Between a gimbal's pitch motor and its camera tray stands one bracket. Take the motor's outer face and axis as datum, with the camera level. The face is 32 mm across and has four M2.5 threads, a level pair 19 mm apart and an upright pair 12 mm apart; a 4 mm shaft stands 1.5 mm out of it. The tray's seat lies 26.7 mm below the axis, the floor of a level groove 1 mm deep that reaches from 0.1 mm behind the face to 8.6 mm out from it, and two M3 screws come up through it, 14 mm apart and 4.75 mm out from the face, reaching 5.5 mm in. The camera's side may come within 13 mm of the face. In a hard landing the camera pulls down with 15 N, 53 mm out. 500 a year are needed.

The camera's pull bends the bracket with 15 N × 53 mm = 0.8 N m, while the room beside the camera keeps it thin. So it is a 2 mm plate, 25 mm wide, thickened only where needed, and milled from 6061-T6.

Around the motor screws a boss brings it to 3 mm, which takes the countersinks and keeps the heads flush. A blind hole, 4.1 mm wide and 1.8 mm deep, centres the bracket on the shaft's end. At the foot a block 8.5 mm thick fits the tray's groove with 0.1 mm to spare on each side, holds the two M3 threads and leaves 4.5 mm to the camera.

A gusset 3 mm wide joins boss and block. At its toe, the weakest place, the section modulus is about 14 mm³, so the stress is near 57 MPa against a yield of 276. The block's top slopes away from the gusset to save mass.

It takes three set-ups: the camera's side, the motor's side, and the M3 holes on end.

CAD program (CadQuery, mm):

```python
"""Upright. Y is up from the motor's axis, Z out from the motor's face."""

import cadquery as cq

M3 = 3
M2_5_CLEAR = 2.7
MOTOR_SINK = 5.7
EDGE = 0.5                               # chamfer on the frame
LEAD_IN = 0.3                            # chamfer at the mouth of the shaft's hole
PILOT_PLAY = 0.1                         # of the shaft's end in its hole, on the diameter
SHAFT_D = 4
BELL_HOLES = (19, 12)                    # two pairs of M2.5, crosswise
CORNER_R = 2.2                           # inside corners beside the gusset
SHAFT_HOLE = SHAFT_D + PILOT_PLAY
UPRIGHT_W, UPRIGHT_TOP, UPRIGHT_TOP_W, UPRIGHT_SHOULDER = 25, 10, 7, 3.5
UPRIGHT_T, BOSS_T, BOSS_SIDE, BOSS_TIP = 2, 3, -4.5, -11
BLOCK_T, BLOCK_EAVES, BLOCK_RIDGE, GUSSET_W = 8.5, -21.5, -14.5, 3
GUSSET_TOE = -10
TRAY_SCREW_PITCH = 14
SHAFT_SEAT = 1.8                         # depth of the blind hole for the shaft's end
DECK_DROP = 25.7
GROOVE_H = 1


def crosswise(pairs):
    """One pair of holes along X, the other along Y."""
    return [(pairs[0] / 2, 0), (-pairs[0] / 2, 0), (0, pairs[1] / 2), (0, -pairs[1] / 2)]


UPRIGHT_FOOT = -DECK_DROP - GROOVE_H
UPRIGHT_HEAD = [(UPRIGHT_TOP, UPRIGHT_TOP_W / 2), (UPRIGHT_SHOULDER, UPRIGHT_W / 2)]
TRAY_SCREW_Z = (UPRIGHT_T + BLOCK_T) / 2 - 0.5  # from the motor's face


def upright_face(half):
    """An outline that is symmetric about Y, from the (height, half width) of its corners."""
    corners = [(-x, y) for y, x in half] + [(x, y) for y, x in half[::-1]]
    return cq.Workplane("XY").polyline(corners).close()


block = (
    upright_face([
        (GUSSET_TOE, GUSSET_W / 2),
        (BLOCK_RIDGE, GUSSET_W / 2),
        (BLOCK_EAVES, UPRIGHT_W / 2),
        (UPRIGHT_FOOT, UPRIGHT_W / 2),
    ])
    .extrude(BLOCK_T)
    .edges("|Z").filter(lambda e: abs(e.Center().y - BLOCK_RIDGE) < 0.01).fillet(CORNER_R)
    .faces(">Z").edges().chamfer(EDGE)
)
slope = (
    cq.Workplane("YZ")
    .polyline([(GUSSET_TOE, BOSS_T), (GUSSET_TOE, BLOCK_T), (GUSSET_TOE - BLOCK_T + BOSS_T, BLOCK_T)])
    .close()
    .extrude(UPRIGHT_W, both=True)
)
block = block.cut(slope)

boss = (
    upright_face(UPRIGHT_HEAD + [
        (BOSS_SIDE, UPRIGHT_W / 2),
        (BOSS_TIP, GUSSET_W / 2),
        (BLOCK_RIDGE, GUSSET_W / 2),
    ])
    .extrude(BOSS_T)
    .edges("|Z").filter(lambda e: abs(e.Center().y - BOSS_TIP) < 0.01).fillet(CORNER_R)
    .faces(">Z").edges().filter(lambda e: e.Center().y > BOSS_SIDE).chamfer(EDGE)
)

upright = (
    upright_face(UPRIGHT_HEAD + [(UPRIGHT_FOOT, UPRIGHT_W / 2)])
    .extrude(UPRIGHT_T)
    .union(boss)
    .union(block)
    .faces("<Z").edges().chamfer(EDGE)
)
upright = (
    upright
    .copyWorkplane(cq.Workplane("XY"))
    .circle(SHAFT_HOLE / 2)
    .cutBlind(SHAFT_SEAT)
    .faces("<Z").edges("%CIRCLE").chamfer(LEAD_IN)
)
upright = (
    upright
    .copyWorkplane(cq.Workplane("XY", origin=(0, 0, BOSS_T)))
    .pushPoints(crosswise(BELL_HOLES))
    .cskHole(M2_5_CLEAR, MOTOR_SINK, 90, depth=BOSS_T)
)
upright = (
    upright
    .copyWorkplane(cq.Workplane("XZ", origin=(0, UPRIGHT_FOOT, 0)))
    .pushPoints([(side * TRAY_SCREW_PITCH / 2, TRAY_SCREW_Z) for side in (1, -1)])
    .circle(M3 / 2)
    .cutBlind(UPRIGHT_FOOT - BLOCK_RIDGE)
)

result = upright
```
